The robot's front skirt must be held near its hem without a screw showing from the front. We need a piece between the skirt and a steel bracket on the chassis.

The bracket's face looks straight ahead. Its screw hole, 7.1 mm wide so that an M4 screw with a washer can float, is 206 mm to the robot's right of the axis, 146 mm ahead of it and 87 mm above the floor. The bracket is 22 mm wide, and the screw comes from behind.

The skirt is a 3 mm ABS shell. Its inner face runs obliquely there: 26 mm ahead of the bracket at the screw, 12 mm at the bracket's outer edge and 38 mm at its inner edge. Upright, it is nearly straight.

Someone may pull at the hem with 90 N, all on this one point. The skirt comes off for service. One per robot, 200 a year.

The gap is a wedge with a curved side, so I fill it with a solid block whose front follows the skirt's inner face, less 0.1 mm for glue. ABS bonds well to an ABS shell. Printing makes the curved side without a tool; the flat bracket face lies on the bed.

The block is 22 × 24 mm, as wide as the bracket, with 3 mm corners. It stops 34 mm ahead of the bracket, so the innermost few millimetres don't touch the shell. About 29 × 24 mm of slanting bond remains: 90 N / 690 mm² = 0.13 MPa. The hem lies 57 mm below the screw. If the bond took that lever alone, its edge would see 90 N × 57 mm / (29 × 24² / 6 mm³) = 1.8 MPa more. That makes about 2 MPa, still little for a sound ABS bond.

Service means repeated screwing, which would wear out a thread in plastic. A heat-set M4 insert, 8 mm long, goes into the flat face instead. Its hole is 5.6 mm wide and 9 mm deep, with 2 mm more at 4.5 mm for the screw's tip, and stays well short of the skirt. Common M4 inserts of this length need that width: a 5 mm hole would be 0.6 mm too narrow.

The bracket's hole is wider than the insert, so only the plastic holds the insert back. The screw is therefore tightened to 0.5 N m at most: 0.5 N m / (0.2 × 4 mm) = 625 N, or 4.4 MPa of shear round the insert, which ABS bears.

The model, in build123d:

```python
"""Right lug."""

import math
from build123d import *

LEFT, RIGHT = SIDES = (1, -1)  # its left side is +x
WALL = 3
SKIRT_ROWS = [
    (5, 228, 228, 228, 2, 0, 0, 0),
    (30, 255, 255, 255, 2, 0, 0, 0),  # hem
    (58, 272, 272, 272, 2, 0, 0, 0),
    (100, 275, 275, 275, 2, 0, 0, 0),
    (134, 263, 271, 263, 2, 0, 0, 0),
    (158, 241, 253, 238, 2, 0, 0, 0),
    (212, 212, 213, 203, 2.05, 0, 0, 0),
    (275, 193, 171, 167, 2.2, 0, 0, 0),  # ankles
    (330, 189, 137, 134, 2.45, 6, 25, 0),
    (357, 187, 122, 121, 2.65, 16, 68, 0),
    (367, 185, 118, 118, 2.7, 22, 85, 0),
    (373, 183, 116, 116, 2.7, 24, 85, 0),  # the crease across the shins
    (378, 185, 119, 119, 2.7, 24, 85, 0),
    (384, 185, 119, 119, 2.7, 26, 84, 0),
    (410, 185, 116, 116, 2.75, 36, 63, 0),
    (455, 183, 111, 111, 2.8, 46, 27, 0),
    (490, 180, 107, 107, 2.8, 48, 0, 0),
    (510, 180, 107, 107, 2.8, 48, 0, 0),  # cuff at the knees
    (521, 178, 104, 104, 2.8, 48, 0, 0),
    (527, 172, 98, 98, 2.8, 48, 0, 0),
    (533, 167, 93, 93, 2.8, 48, 0, 0),
    (545, 165, 91, 91, 2.8, 48, 0, 0)]
ARM_ROWS = [
    (140, 1134, 140, 1298, 0, 83),
    (164, 1137, 166, 1295, 0, 77),
    (173, 1134, 200, 1283, 0, 68),
    (178, 1128, 231, 1259, 0, 61),
    (179, 1120, 250, 1220, 0, 54),
    (179, 1110, 240, 1165, 0, 45),
    (178, 1088, 234, 1104, 0, 37),
    (179, 1035, 233, 1035, 5, 32),
    (180, 985, 232, 985, 8, 30),
    (180, 968, 231, 968, 8, 29),
    (180, 961, 231, 961, 8, 29),  # elbow
    (178, 956, 235, 956, 7, 33),
    (174, 944, 240, 944, 5, 38),
    (168, 914, 254, 914, -1, 46),
    (168, 868, 266, 868, -12, 50),
    (181, 815, 270, 815, -28, 46),
    (203, 766, 263, 766, -45, 32),
    (217, 741, 248, 741, -54, 18),
    (224, 732, 240, 732, -57, 9),
    (230, 731, 234, 731, -57, 2)]
CLEFT_WIDTH, CLEFT_ROUND = 36, 14
DRAFT = 0.02  # the halves lean in from their seam


def blended(rows, s):
    """The sizes at s (0 to the last row's number), on a cubic curve that rounds off the rows' corners and ends on the first and last."""
    rows = [[2 * a - b for a, b in zip(*rows[:2])], *rows, [2 * a - b for a, b in zip(rows[-1], rows[-2])]]
    k = min(max(int(s), 0), len(rows) - 4)
    t = s - k
    weights = ((1 - t) ** 3, 3 * t**3 - 6 * t**2 + 4, -3 * t**3 + 3 * t**2 + 3 * t + 1, t**3)
    return [sum(w * v for w, v in zip(weights, column)) / 6 for column in zip(*rows[k:k + 4])]


def outline(row, angle):
    """A point of a row's section; the angle (radians) runs from +x toward +y."""
    c, s = math.cos(angle), math.sin(angle)
    if len(row) == len(ARM_ROWS[0]):
        x0, z0, x1, z1, y, half = row
        return Vector(x0 + (x1 - x0) * (1 + c) / 2, y + half * s, z0 + (z1 - z0) * (1 + c) / 2)
    z, half, front, back, n, cleft, vee, bow = row
    full = (abs(c) ** n + abs(s) ** n) ** (-1 / n)
    across = full * c
    slope = (math.hypot(across, 0.1) - 0.1) / 0.76  # the V is round at its point and level over the outer sixth
    depth = (back if s > 0 else front) - cleft * math.exp((CLEFT_ROUND - math.hypot(half * across, CLEFT_ROUND)) / CLEFT_WIDTH)
    return Vector((half - DRAFT * depth * full * abs(s)) * across, depth * full * s, z + vee * slope / (1 + slope**12) ** (1 / 12) + bow * abs(across) ** 2.5)


def skin(rows, s, angle, depth=0):
    """The point so deep under the skin, and the skin's outward normal there."""
    row, step = blended(rows, s), 0.001
    along = outline(blended(rows, s + step), angle) - outline(blended(rows, s - step), angle)
    normal = (outline(row, angle + step) - outline(row, angle - step)).cross(along).normalized() * (-1 if rows is ARM_ROWS else 1)
    return outline(row, angle) - normal * depth, normal


def skin_at(rows, z, degrees, depth=0):
    """The plane that touches the skin at a height and a bearing, with its z pointing outward and its x level."""
    low, high, angle = 0, len(rows) - 1, math.radians(degrees)
    for _ in range(24):
        s = (low + high) / 2
        low, high = (s, high) if (outline(blended(rows, s), angle).Z < z) == (rows is not ARM_ROWS) else (low, s)
    point, normal = skin(rows, s, angle, depth)
    return Plane(point, Vector(0, 0, 1).cross(normal), normal)


def bore(plane, d, depth=12, proud=6):
    """A hole's room, along a plane's normal."""
    return Solid.make_cylinder(d / 2, depth + proud, plane.offset(-depth))


def lining(rows, z0, z1, bearing0, bearing1, depth, way):
    """All that lies beyond a patch of the surface so deep under the skin: it trims a block to fit the wall."""
    net = [[skin_at(rows, z0 + (z1 - z0) * i / 12, bearing0 + (bearing1 - bearing0) * k / 12, depth).origin for k in range(13)] for i in range(13)]
    return Solid.extrude(Face.make_surface_from_array_of_points(net, tol=0.005, min_deg=3, max_deg=5), Vector(way) * 60)


GLUE = 0.1
SKIRT_SCREW_Z = 87
CLEAR = {3: 3.4, 4: 4.5, 5: 5.5, 6: 6.6, 8: 9}  # ISO 273, medium
INSERT_HOLE = {4: 5.6}  # for common heat-set inserts 8 long
LUG_X = 206
LUG_Y = -146
LUG_W = 22
LUG_H = 24
LUG_FACES = [Plane((side * LUG_X, LUG_Y, SKIRT_SCREW_Z), (1, 0, 0), (0, -1, 0)) for side in SIDES]
LUG_SEATS = [face.location * Rot(180, 0, 0) for face in LUG_FACES]


def insert_holes(places, d):
    """The room of heat-set inserts 8 long and of the screws' tips; each place has its z pointing out of the block."""
    return [hole for at in places for hole in (bore(Plane(at), INSERT_HOLE[d], 9, 1), bore(Plane(at), CLEAR[d], 11, 1))]


def make_left_lug():
    """Reaches from a front bracket to the skirt, with one M4 insert."""
    wall = lining(SKIRT_ROWS, SKIRT_SCREW_Z - LUG_H, SKIRT_SCREW_Z + LUG_H, -50, -30, WALL + GLUE, (0, -1, 0))
    with BuildPart() as lug:
        with BuildSketch(LUG_FACES[0]):
            RectangleRounded(LUG_W, LUG_H, 3)
        extrude(amount=34)
        add(wall, mode=Mode.SUBTRACT)
        add(insert_holes(LUG_SEATS[:1], 4), mode=Mode.SUBTRACT)
    return lug.part


left = make_left_lug()
with BuildPart() as lug:
    add(left)
    mirror(about=Plane.YZ, mode=Mode.REPLACE)

result = lug.part
```
